This piece joins a rubber vacuum cup to a robot's gripper and carries its air. The datum is the gripper's seat.

- Above: a G3/8 port, 12 mm deep, mouth countersunk to 18 mm, seat 25 mm across. Seal it with a 16 × 2 mm O-ring. Offer a 1/8 NPSF female thread at this end.
- Below: the cup's neck, 16 mm outside and 14 mm inside, is moulded on from 4.5 to 9.2 mm. The mould closes on the same 14 mm diameter down to 10.7 mm.
- A rubber support, 13 mm across, seats at 10.7 mm. Its 8.8 mm collar ends at 12.1 mm and opens into a 10.2 mm pocket with its floor at 13.4 mm. A 6.8 mm hole runs on through the floor.

It is tightened to 5 N m, oily, with access only through that hole. The cup pulls with 63 N. Keep a 3 mm air bore and stay under 15 g. We need 20,000 a year.

Steel would weigh about 32 g in this shape; aluminium 6061-T6 weighs 11 g. At 20,000 a year heading dies pay, so the blank is cold-formed with its seal recess and key socket, then aged, turned, knurled and anodised.

The recess is 1.5 mm deep between 16.6 and 21.4 mm diameter. Its inner wall holds the O-ring against vacuum, and the land outside it stops on the seat, leaving about a quarter of squeeze.

Oily threads turn 5 N m into about 2.5 kN. A 1.2 mm cone under the flange keeps the bending at the recess near 109 MPa; without it the same estimate gives 284 MPa, above yield.

The only access is the 6.8 mm hole, so the socket takes a 5 mm key and has a countersunk mouth of 6.8 mm. A 9 mm tenon fills the support's collar with 0.2 mm of grip, and a 10 mm barb keeps it on. The air bore is 3.2 mm. A 14.8 mm undercut, below the thread's root, lets the port reach the seat.

A plain spigot would leave the neck nothing to grip but its bond, which 63 N loads to about 0.3 MPa in shear. So the spigot has a diamond knurl from 5 to 9 mm below the seat, of 0.8 mm pitch and no more than 14 mm over its crests. Rolling adds about 0.5 mm to the diameter, so this band is first turned to 13.4 mm. Below that the spigot stays smooth, for the mould to close on. The model shows the spigot plain and gives the knurl in a note.

The model, in FreeCAD:

```python
"""Fitting, drawn about the z axis with its stud up. The gripper's seat is at z = 20.8, not at the origin."""

import math
import FreeCAD as App
import Part
from FreeCAD import Vector

SEAT_Z = 20.8
STUD_LENGTH = 11
STUD_PITCH = 1.337
STUD_FLANKS = 55
STUD_CREST, STUD_ROOT = 16.5, 14.89  # within class A: flat crests clear the port's round roots after anodising
STUD_CHAMFER = 1  # to below the thread's root
UNDERCUT_D = 14.8
UNDERCUT_HEIGHT = 2  # no plain band: the thread runs out into the undercut, so that the port reaches the seat
FLANGE_D, FLANGE_T = 24.8, 3.3
HUB_H = 1.2  # a cone under the flange carries 5 N m of tightening past the recess
EDGE_BREAK = 0.25
RECESS_D, RECESS_BREAK = 21.4, 0.15
RECESS_DEPTH, RECESS_R = 1.5, 0.2  # squeezes the O-ring by a quarter
BOSS_D = 16.6  # the recess's inner wall: it clears the stud, and keeps the O-ring's crown outside the port's countersink
PORT_D, PORT_DRILL, PORT_PITCH, PORT_FLANKS = 10.1, 8.7, 0.941, 60  # 1/8-27 NPSF, ANSI B1.20.3
PORT_CHAMFER = 0.7  # out to the thread's root
PORT_THREAD, PORT_DEPTH = 8, 9.4  # takes a 1/8 NPT plug spanner-tight
PASSAGE_D, DRILL_POINT = 3.2, 140
KEY_AF, KEY_DEPTH = 5.1, 7.5  # socket for a 5 mm hexagon key, ISO 2936, reached through the cup
KEY_MOUTH = 6.8  # a 90 degree countersink leads the key in
# The spigot is drawn plain. Where the neck bonds, from z = 11.8 to 15.8, it gets a diamond knurl of 0.8 mm pitch,
# at most 14 mm over its crests; below that it stays smooth, for the mould to close on
SPIGOT_D, SPIGOT_LENGTH, SPIGOT_ROOT_R = 14, 6.2, 0.4
TENON_D, TENON_LENGTH = 9, 2.7  # centres the support
BARB_D, BARB_LENGTH, BARB_LEAD = 10, 1.2, 0.6  # keeps the support
TOP_Z = SEAT_Z + STUD_LENGTH
RECESS_Z = SEAT_Z - RECESS_DEPTH
FLANGE_Z = SEAT_Z - FLANGE_T
NECK_Z = FLANGE_Z - HUB_H
SPIGOT_Z = NECK_Z - SPIGOT_LENGTH
TENON_Z = SPIGOT_Z - TENON_LENGTH
BARB_Z = TENON_Z + BARB_LENGTH
STUD_FLAT, PORT_FLAT = STUD_PITCH / 6, PORT_PITCH / 12  # the threads' roots are flats
NECK_D = 16


def slope(angle):
    return math.tan(math.radians(angle))


def half_section(corners):
    """A closed section in the XZ plane through corners (r, z) or, where square, (r, z, radius)."""
    points = [Vector(corner[0], 0, corner[1]) for corner in corners]
    edges = []
    start = points[-1]
    for i, corner in enumerate(corners):
        point = points[i]
        if len(corner) == 3:
            radius = corner[2]
            before = (points[i - 1] - point).normalize() * radius
            after = (points[i + 1] - point).normalize() * radius
            middle = point + (before + after) * (1 - math.sqrt(0.5))
            edges.append(Part.LineSegment(start, point + before).toShape())
            edges.append(Part.Arc(point + before, middle, point + after).toShape())
            start = point + after
        else:
            edges.append(Part.LineSegment(start, point).toShape())
            start = point
    return Part.Face(Part.Wire(edges))


def thread_groove(root_d, crest_d, pitch, flat, flanks):
    """One right-handed turn of a thread's groove, starting at z = 0."""
    root = root_d / 2
    mouth = crest_d / 2 + math.copysign(0.02, crest_d - root_d)
    wide = flat / 2 + abs(mouth - root) * slope(flanks / 2)
    helix = Part.makeHelix(pitch, pitch, root)
    profile = Part.makePolygon([
        Vector(root, 0, -flat / 2), Vector(mouth, 0, -wide), Vector(mouth, 0, wide), Vector(root, 0, flat / 2),
        Vector(root, 0, -flat / 2)])
    return Part.Wire(helix.Edges).makePipeShell([profile], True, True)


stud, undercut, boss, flange, recess = (d / 2 for d in (STUD_CREST, UNDERCUT_D, BOSS_D, FLANGE_D, RECESS_D))
spigot, tenon, barb, port, passage = (d / 2 for d in (SPIGOT_D, TENON_D, BARB_D, PORT_DRILL, PASSAGE_D))
thread_end, port_floor = SEAT_Z + UNDERCUT_HEIGHT, TOP_Z - PORT_DEPTH
section = half_section([
    (KEY_MOUTH / 2, TENON_Z), (barb - BARB_LEAD, TENON_Z), (barb, TENON_Z + BARB_LEAD), (barb, BARB_Z), (tenon, BARB_Z), (tenon, SPIGOT_Z),
    (spigot - EDGE_BREAK, SPIGOT_Z), (spigot, SPIGOT_Z + EDGE_BREAK), (spigot, NECK_Z, SPIGOT_ROOT_R), (NECK_D / 2, NECK_Z),
    (flange - EDGE_BREAK, FLANGE_Z), (flange, FLANGE_Z + EDGE_BREAK), (flange, SEAT_Z - EDGE_BREAK), (flange - EDGE_BREAK, SEAT_Z),
    (recess + RECESS_BREAK, SEAT_Z), (recess, SEAT_Z - RECESS_BREAK), (recess, RECESS_Z, RECESS_R), (boss, RECESS_Z, RECESS_R),
    (boss, SEAT_Z), (undercut, SEAT_Z),
    (undercut, thread_end), (stud, thread_end + stud - undercut), (stud, TOP_Z - STUD_CHAMFER), (stud - STUD_CHAMFER, TOP_Z),
    (port + PORT_CHAMFER, TOP_Z), (port, TOP_Z - PORT_CHAMFER), (port, port_floor),
    (passage, port_floor - (port - passage) / slope(DRILL_POINT / 2)), (passage, TENON_Z + KEY_MOUTH / 2 - passage)])
stud_groove = thread_groove(STUD_ROOT, STUD_CREST, STUD_PITCH, STUD_FLAT, STUD_FLANKS)
port_groove = thread_groove(PORT_D, PORT_DRILL, PORT_PITCH, PORT_FLAT, PORT_FLANKS)
fitting = section.revolve(Vector(0, 0, 0), Vector(0, 0, 1), 360)
for turn in range(math.ceil((TOP_Z - thread_end) / STUD_PITCH) + 1):
    fitting = fitting.cut(stud_groove.translated(Vector(0, 0, thread_end + (turn - 0.25) * STUD_PITCH)))
for turn in range(math.ceil(PORT_THREAD / PORT_PITCH)):
    fitting = fitting.cut(port_groove.translated(Vector(0, 0, TOP_Z - PORT_THREAD + turn * PORT_PITCH)))
key_r = KEY_AF / 2 / math.cos(math.radians(30))
key_corners = [
    Vector(key_r * math.cos(math.radians(60 * i)), key_r * math.sin(math.radians(60 * i)), TENON_Z) for i in range(6)]
key = Part.Face(Part.makePolygon(key_corners + key_corners[:1])).extrude(Vector(0, 0, KEY_DEPTH))
fitting = fitting.cut(key)

result = fitting
Part.show(result)
```
